Turning this ring lets room air into a vacuum line and so sets the vacuum. Distances run along the valve body's axis from its shoulder.

- Body cone: 22.3 mm at the shoulder, 18.3 mm at 5.5. Two 2.5 mm vents open in it at 2.8 mm; the ring must shut them without rubber.
- O-ring 16 x 1.5 in a groove with a 16.1 mm root, centred at 7.2 mm. It should centre the ring and give steady drag.
- Body thread: M16 x 1, from 10.5 to 16.5 mm.
- Stop collar: 26 mm across, face at 12.5 mm, with a 20.5 mm recess down to 16.5.
- Shut to fully open in one turn, by finger and thumb, under 0.4 N m.
- Vapour of methanol, acetonitrile and hexane; 68 kPa vacuum.
- Yearly need: 500.

With no rubber allowed at the seat, the ring itself must be soft enough to seal and must ignore solvents. PTFE does both. I turn seat, bore and thread in one chucking, so they share an axis.

The inner cone matches the body's 20° and starts at 21.9 mm. Shut, the ring stands 0.5 mm off the shoulder, so the cone always closes first. The 18.6 mm bore leaves 1.25 mm for the 1.5 mm cord, a squeeze of 17%, and still covers the O-ring when open.

The grip is 29 mm across and 11 mm long, and knurled. Its outer face meets the collar after 1 mm, which is one turn of the thread. A sleeve of 20 mm reaches 3.5 mm further, into the collar's recess. Without it only about 1 mm of thread would engage when shut; with it there is 4.5 mm, and 5.5 mm when open.

CAD program (FreeCAD, mm):

```python
"""Bleed ring; z = 0 is its wide mouth, 0.5 mm off the valve body's shoulder when shut, and z points away from the shoulder."""

from math import radians, tan

import FreeCAD as App
import Part
from FreeCAD import Vector

EDGE = 0.5
NECK_D = 18.3
SEAT_L, SEAT_ANGLE = 5.5, 20  # the ring shuts on this cone, and opens it by 5.4 mm2 evenly over one turn
SEAT_TAPER = 2 * tan(radians(SEAT_ANGLE))
SEAT_D = NECK_D + SEAT_TAPER * SEAT_L
SPINDLE_D = 16
RING_D, RING_W, RING_AT = 29, 11, 0.5
RING_MOUTH, RING_BORE, RING_BORE_DEPTH = SEAT_D - SEAT_TAPER * RING_AT, 18.6, 9
RING_SEAT_L = (RING_MOUTH - RING_BORE) / SEAT_TAPER
SLEEVE_D = 20
SLEEVE_L = 3.5


def turned(profile):
    """A solid of revolution about Z, from (diameter, z) points."""
    points = [Vector(d / 2, 0, z) for d, z in profile]
    face = Part.Face(Part.makePolygon(points + points[:1]))
    return face.revolve(Vector(0, 0, 0), Vector(0, 0, 1), 360)


# Its PTFE cone seals on the body's with no rubber, and leads in the neck's O-ring; the grip is knurled, and drawn plain
end = RING_W + SLEEVE_L

result = turned([(RING_MOUTH, 0), (RING_D - 2 * EDGE, 0), (RING_D, EDGE), (RING_D, RING_W - EDGE), (RING_D - 2 * EDGE, RING_W), (SLEEVE_D, RING_W), (SLEEVE_D, end),
               (SPINDLE_D, end), (SPINDLE_D, RING_BORE_DEPTH), (RING_BORE, RING_BORE_DEPTH), (RING_BORE, RING_SEAT_L)])
Part.show(result)
```
